The head of a display figure is a hollow helmet in two halves with a separate face. Design the left half: gloss white, two a year.

Datum: the head's centre, between the ears. The half meets its partner on the middle plane and the face on a plane 68 mm ahead. In the middle plane the outline passes 114 mm above, 126 mm behind and up to 130 mm below the datum. The ears lie 96 mm out.
- The partner has a lip, 2 mm thick and 6 mm long, that is bonded inside this half. The face has a similar lip and needs a straight mouth. The mouth must also clear the face's visor, which is 128 mm wide and reaches from 58 mm below the datum to 34 mm above.
- An ear disc, 113 mm across with a 40 mm pilot, sits in the side with a 3 mm groove showing round it.
- The neck ends in a 9.5 mm plate, 60 mm across, with a round ear, 20 mm across, centred 47 mm behind its middle. Its top is centred 38 mm behind and 71 mm below the datum, tipped 6° forward. Four M4 screws come up through it at ±16 mm; two fall in this half.

A hand may push the head with 100 N.

A thin shell with a solid neck seat inside it can't be formed from sheet, so I print it in resin, then sand and paint it.

The wall is 3 mm, but thins to 2.3 mm under the jaw, where the skin runs aslant to the datum it is drawn in toward. At the ear it is 6 mm, so a recess 119 mm across and 3 mm deep still leaves 3 mm, with a 40.3 mm hole for the disc's pilot.

Below, a solid boss surrounds the neck plate, which fits its pocket with 0.3 mm of play. The pocket carries sideways load, and the screws only hold the plate in. Above it is 7 mm of resin, then hexagon pockets for the M4 nuts, so no thread is cut in resin.

At the front, the rim is thickened inward by 2 mm over a depth of 6 mm. Its inner face runs straight back, whatever the helmet's curve does, and the face's lip slides in. A small notch in it clears the visor's lower corner. Along the middle plane the wall stays plain, since the partner brings the lip.

The part in FreeCAD (millimetres):

```python
"""Left helmet half."""

import FreeCAD as App
import Part
from FreeCAD import Vector
import math

PLATE_6 = 6.35
PLATE_10 = 9.53
WALL = 3  # of the body's shells
SEAT_BOND = 0.15
SLIP = 0.3  # play of a printed spigot
CLEAR = {3: 3.4, 4: 4.5, 5: 5.5, 6: 6.6, 8: 9, 10: 11, 12: 14}  # clearance holes by thread
HEAD_AT, HEAD_TILT = (-58, 0, 238), 12
HEAD_PROFILE = (
    (0, 114), (50, 107), (94, 80), (121, 36), (126, -18), (107, -63), (67, -92), (18, -108), (-32, -121),
    (-64, -130), (-83, -132), (-90, -119), (-95, -80), (-99, -30), (-99, 20), (-91, 57), (-66, 87), (-34, 106),
)  # x, z in the middle plane
HEAD_HALF_WIDTH, HEAD_CROWN_R, EAR_FLAT_R = 96, 114, 61
EAR_D, EAR_GAP, EAR_DEPTH = 113, 3, 3
FACE_X = -68
LIP_L, LIP_LEDGE = 6, 2
VISOR_HALF_WIDTH = 64
VISOR_Z = (-58, 34)
BAR = 31.75
CARRIER_T = PLATE_6
CARRIER_TOP = BAR / 2 + CARRIER_T
NECK_TILT, LEDGE_X, LEDGE_R, NECK_SEAT = 18, 3, 6.5, 37
NECK_PLATE_Z, NECK_PLATE_D = 140.5, 60
HELMET_FLOOR, NUT_POCKET = 7, 4
NECK_SCREWS = [(x, y) for x in (-16, 16) for y in (-16, 16)]
NECK_PIN_R = 47
NECK_PIN_D = 8
EAR_PILOT_D = 40


def sin(degrees):
    return math.sin(math.radians(degrees))


def cos(degrees):
    return math.cos(math.radians(degrees))


def steps(first, last, count):
    return [first + (last - first) * k / (count - 1) for k in range(count)]


def pos(x, y, z):
    return App.Placement(Vector(x, y, z), App.Rotation())


def tilt(degrees):
    return App.Placement(Vector(0, 0, 0), App.Rotation(Vector(0, 1, 0), degrees))


def ring(points):
    """A loft's section that is one closed smooth curve."""
    curve = Part.BSplineCurve()
    curve.interpolate(Points=points, PeriodicFlag=True, Parameters=[float(k) for k in range(len(points) + 1)])
    return Part.Wire([curve.toShape()])


HEAD = pos(*HEAD_AT) * tilt(-HEAD_TILT)  # in the torso
NECK = pos(LEDGE_X, 0, CARRIER_TOP + LEDGE_R) * tilt(-NECK_TILT) * pos(NECK_SEAT, 0, -LEDGE_R)  # in the torso
NECK_IN_HEAD = HEAD.inverse() * NECK


def head_section(y, half, inset):
    """Across the head at y: the middle profile shrinks to the ear's circle as a sphere would."""
    sphere = lambda v: math.sqrt(HEAD_CROWN_R**2 - (v * HEAD_HALF_WIDTH / half) ** 2)
    share = max((sphere(y) - sphere(half)) / (sphere(0) - sphere(half)), 0)
    points, flat = [], EAR_FLAT_R + inset / 3
    for x, z in HEAD_PROFILE:
        r = math.hypot(x, z)
        jaw = max(-x - z - 100, 0) / 110  # the jaw narrows sooner than the crown
        radius = flat + (r - inset - flat) * share ** (1 + 0.4 * jaw)
        points.append(Vector(x * radius / r, y, z * radius / r))
    return ring(points)


def head_body(inset=0):
    half = HEAD_HALF_WIDTH - 2 * inset
    sections = [head_section(half * sin(t) / sin(56), half, inset) for t in steps(-56, 56, 13)]
    return Part.makeLoft(sections, True, False, False, 8)


def neck_plate_outline(margin=0):
    """Round the spigot, with an ear for the stop pin."""
    big, small = NECK_PLATE_D / 2 + margin, NECK_PIN_D + 2 + margin
    lean = math.degrees(math.acos((big - small) / NECK_PIN_R))
    a = Vector(big * cos(lean), big * sin(lean), 0)
    b = Vector(NECK_PIN_R + small * cos(lean), small * sin(lean), 0)
    c, d = Vector(b.x, -b.y, 0), Vector(a.x, -a.y, 0)
    return Part.Face(Part.Wire([
        Part.LineSegment(b, a).toShape(),
        Part.Arc(a, Vector(-big, 0, 0), d).toShape(),
        Part.LineSegment(d, c).toShape(),
        Part.Arc(c, Vector(NECK_PIN_R + small, 0, 0), b).toShape(),
    ]))


def neck_boss():
    """The solid seat for the neck plate, inside the helmet."""
    top = NECK_IN_HEAD * pos(0, 0, NECK_PLATE_Z + PLATE_10 + HELMET_FLOOR + NUT_POCKET)
    return neck_plate_outline(4).extrude(Vector(0, 0, -100)).transformed(top.toMatrix())


def face_opening(hollow, inset):
    """The head's hollow where the face plate meets it, drawn in by inset, as a prism along x."""
    front = hollow.common(Part.makeBox(100, 400, 400, Vector(FACE_X - 100, -200, -200)))
    rim = max(front.Faces, key=lambda f: f.CenterOfMass.x).OuterWire
    points = []
    for p in rim.discretize(Number=49)[:-1]:
        edge = min(rim.Edges, key=lambda e: e.distToShape(Part.Vertex(p))[0])
        normal = edge.tangentAt(edge.Curve.parameter(p)).cross(Vector(1, 0, 0))
        points.append(p - normal * math.copysign(inset, normal.dot(p)) - Vector(2 * LIP_L, 0, 0))
    return Part.Face(ring(points)).extrude(Vector(4 * LIP_L, 0, 0))


def visor_way():
    """The room that the visor needs on its way in; the lips leave it free."""
    low, high = VISOR_Z
    return Part.makeBox(-FACE_X, 2 * VISOR_HALF_WIDTH + 2, high - low + 2,
                        Vector(1.5 * FACE_X, -VISOR_HALF_WIDTH - 1, low - 1))


def right_helmet():
    seat = NECK_IN_HEAD * pos(0, 0, NECK_PLATE_Z + PLATE_10)
    hollow = head_body(WALL)

    # a straight mouth for the face plate's lip
    ledge = Part.makeBox(2 * LIP_L, 300, 300, Vector(FACE_X - LIP_L, -150, -150))
    ledge = ledge.cut(face_opening(hollow, LIP_LEDGE)).cut(visor_way())

    room = hollow.cut(neck_boss()).cut(ledge)
    helmet = head_body().cut(room)

    neck_cuts = [neck_plate_outline(SLIP).extrude(Vector(0, 0, -100))]
    for x, y in NECK_SCREWS:
        neck_cuts.append(Part.makeCylinder(CLEAR[4] / 2, HELMET_FLOOR + 1, Vector(x, y, 0)))
    # pockets for the nuts
    corner_r = (NUT[4][0] / 2 + SEAT_BOND) / cos(30)
    for x, y in NECK_SCREWS:
        hexagon = Part.makePolygon([
            Vector(x + corner_r * cos(60 * k), y + corner_r * sin(60 * k), HELMET_FLOOR)
            for k in (0, 1, 2, 3, 4, 5, 0)
        ])
        neck_cuts.append(Part.Face(hexagon).extrude(Vector(0, 0, NUT_POCKET + 1)))
    for tool in neck_cuts:
        helmet = helmet.cut(tool.transformed(seat.toMatrix()))

    helmet = helmet.cut(Part.makeCylinder(EAR_D / 2 + EAR_GAP, 2 * EAR_DEPTH,
                                          Vector(0, HEAD_HALF_WIDTH + EAR_DEPTH, 0), Vector(0, -1, 0)))
    helmet = helmet.cut(Part.makeCylinder(EAR_PILOT_D / 2 + SEAT_BOND, 12,
                                          Vector(0, HEAD_HALF_WIDTH, 0), Vector(0, -1, 0)))
    return helmet.common(Part.makeBox(300, 200, 400, Vector(FACE_X, 0, -200)))


NUT = {4: (7, 3.2), 8: (13, 6.8)}  # ISO 4032

result = right_helmet().mirror(Vector(0, 0, 0), Vector(0, 1, 0))
Part.show(result)
```
